Two belts in a robot's wrist are tightened by pushing each motor away from the driven pulley. This part is the fixed point that an adjusting screw pushes from.

- Datum: the motor's axis, on the milled face that the motor's plate slides on.
- The plate is 5 mm thick. Its edge lies 30 mm from the axis, towards the driven pulley, and moves 1.5 mm each way.
- The face has two M4 threads, 40 mm from the axis and 10 mm to each side of the belt's centreline.
- The belt's two runs pass 21 mm or more to each side of the centreline, from 17 mm above the face. Everything, screw heads included, must stay clear of them.
- The push is up to 300 N, along the centreline, and must hold its setting under vibration.
- The fitter works with small hex keys and a spanner.
- 1,200 a year, two in each robot.

A short piece of 10 mm square bar does the job: S235, sawn to 30 mm, drilled, tapped and zinc plated. No face needs milling.

Two 4.5 mm holes, 20 mm apart, take the fixing screws. With M4 cap heads the stack is 14 mm high and reaches 15 mm to each side, so it stays clear of both runs of the belt. Centred on the threads, the block ends 5 mm from the motor's plate, which leaves room for its 1.5 mm of travel.

The M4 adjusting thread goes through the 10 mm width, on the centreline and 4.2 mm above the face. That height is a narrow choice. The corners of the screw's lock nut clear the face by only 0.16 mm, and the screw's axis still meets the edge of the 5 mm plate. Ten millimetres of thread carry 300 N easily, and the lock nut keeps the setting.

The part in build123d (millimetres):

```python
"""Tension block. The origin is the middle of its underside, on the milled face and 40 mm from the motor's axis, which lies towards +x."""

import math
from collections import namedtuple
from build123d import *

LEAD_IN = 0.6
PITCH = {3: 0.5, 4: 0.7, 5: 0.8, 6: 1, 8: 1.25, 10: 1.5, 12: 1.75, 14: 1.5, 16: 2}
TAP_DRILL = {3: 2.5, 4: 3.3, 5: 4.2, 6: 5, 8: 6.8, 10: 8.5, 12: 10.2, 14: 12.5, 16: 14}
CLEAR = {3: 3.4, 4: 4.5, 5: 5.5, 6: 6.6, 8: 9, 10: 11, 12: 13.5, 16: 17.5}
DRILL_POINT = 140
OUT_PILOT = 4
BLOCK_L = 10
BLOCK_W = 30
BLOCK_H = 10
UP = (0, 0, 1)
FAR = (0, 1, 0)
FRONT = (-1, 0, 0)
REAR = (1, 0, 0)
Cut = namedtuple("Cut", "kind face size depth points spigot angle", defaults=([(0, 0)], 0, DRILL_POINT))


def facing(normal, x=0, y=0, z=0):
    """The plane through a point that looks along normal."""
    return Plane((x, y, z), FAR if normal[0] else REAR, normal)


def corners(w, h, x=0, y=0):
    return [(x + i * w / 2, y + j * h / 2) for i, j in ((1, 1), (-1, 1), (-1, -1), (1, -1))]


def outline(*points):
    """A closed outline through corners (x, y), or (x, y, radius) where they are rounded."""
    with BuildSketch() as sketch:
        Polygon(*[p[:2] for p in points], align=None)
        for x, y, radius in (p for p in points if len(p) == 3):
            fillet(sketch.vertices().sort_by_distance((x, y, 0))[0], radius)
    return sketch.sketch.face()


def chamfered(profile):
    """The corners (r, z) of a turned profile; a third number is that corner's chamfer."""
    points = []
    for before, corner, after in zip(profile[-1:] + profile[:-1], profile, profile[1:] + profile[:1]):
        here = Vector(corner[:2])
        points += [here + (Vector(p[:2]) - here).normalized() * corner[2] for p in (before, after)] if len(corner) == 3 else [here]
    return [(p.X, p.Y) for p in points]


def spun(section, at=Plane.XY):
    """A section (r, z), revolved about the normal of a plane."""
    with BuildPart() as part:
        with BuildSketch(Plane(at.origin, at.x_dir, -at.y_dir)):
            add(section)
        revolve(axis=Axis(at.origin, at.z_dir))
    return part.part


def turned(profile, at=Plane.XY):
    return spun(outline(*chamfered(profile)), at)


def tube(bore, outside, z0, z1):
    return turned([(bore / 2, z0), (outside / 2, z0), (outside / 2, z1), (bore / 2, z1)])


def prism(section, at, height, taper=0, edge=0):
    """A section raised from a plane, with draft and a rounded top edge."""
    with BuildPart() as part:
        with BuildSketch():
            add(section)
        extrude(amount=height, taper=taper)
        if edge:
            fillet(part.faces().sort_by(Axis.Z)[-1].edges(), edge)
    return at.location * part.part


def rounded(w, h, r, x=0, y=0):
    return outline(*[(*p, r) if r else p for p in corners(w, h, x, y)])


def drilled_depth(cut):
    """How deep the drill's full diameter goes."""
    return cut.depth + {"tap": 3 * PITCH.get(cut.size, 0), "ream": 2}.get(cut.kind, 0)


def point_length(d, angle=DRILL_POINT):
    return d / 2 / math.tan(math.radians(angle / 2))


def cutter(cut):
    """What one cut takes away, about its own origin."""
    low, high = (0, cut.depth) if cut.kind == "face" else (-cut.depth, 0)
    if isinstance(cut.size, tuple):
        return prism(rounded(*cut.size), Plane.XY.offset(low), cut.depth)
    r = cut.size / 2
    if cut.spigot:
        s = cut.spigot / 2
        return turned([(s, 0), (r, 0), (r, high), (0, high), (0, OUT_PILOT), (s, OUT_PILOT, LEAD_IN)])
    if cut.kind == "seat":
        return turned([(0, low), (r, low), (r, -LEAD_IN), (r + LEAD_IN, 0), (0, 0)])
    if cut.kind in ("tap", "ream"):
        core, floor = TAP_DRILL[cut.size] if cut.kind == "tap" else round(cut.size - 0.2, 1), -drilled_depth(cut)
        return turned([(0, floor - point_length(core, cut.angle)), (core / 2, floor), (core / 2, low), (r, low), (r, 0), (0, 0)])
    if cut.kind == "drill":
        return turned([(0, low - point_length(cut.size, cut.angle)), (r, low), (r, 0), (0, 0)])
    return tube(0, cut.size, low, high)


def spots(cut, lift=0):
    """The place of each of a cut's holes, lifted off its face."""
    return [cut.face.location * Pos(x, y, lift) for x, y in cut.points]


def machine(cuts):
    """Takes the cuts out of the part that is being built."""
    screw_holes = []
    for cut in cuts.values():
        tool = cutter(cut)
        tools = [place * tool for place in spots(cut)]
        if cut.kind == "tap":
            screw_holes += tools
        else:
            add(tools, mode=Mode.SUBTRACT)
    if screw_holes:
        add(screw_holes, mode=Mode.SUBTRACT)


BLOCK_SCREWS = [(0, 10), (0, -10)]
JACK_Z = 4.2
BLOCK_CUTS = {
    "screws": Cut("drill", facing(UP, z=BLOCK_H), CLEAR[4], BLOCK_H + 1, BLOCK_SCREWS),
    "tension screw": Cut("tap through", facing(FRONT, -BLOCK_L / 2, 0, JACK_Z), 4, BLOCK_L),
}
section = rounded(BLOCK_L, BLOCK_W, 0)
thickness = BLOCK_H
cuts = BLOCK_CUTS

with BuildPart() as part:
    with BuildSketch():
        add(section)
    extrude(amount=thickness)
    machine(cuts or {})

result = part.part
```
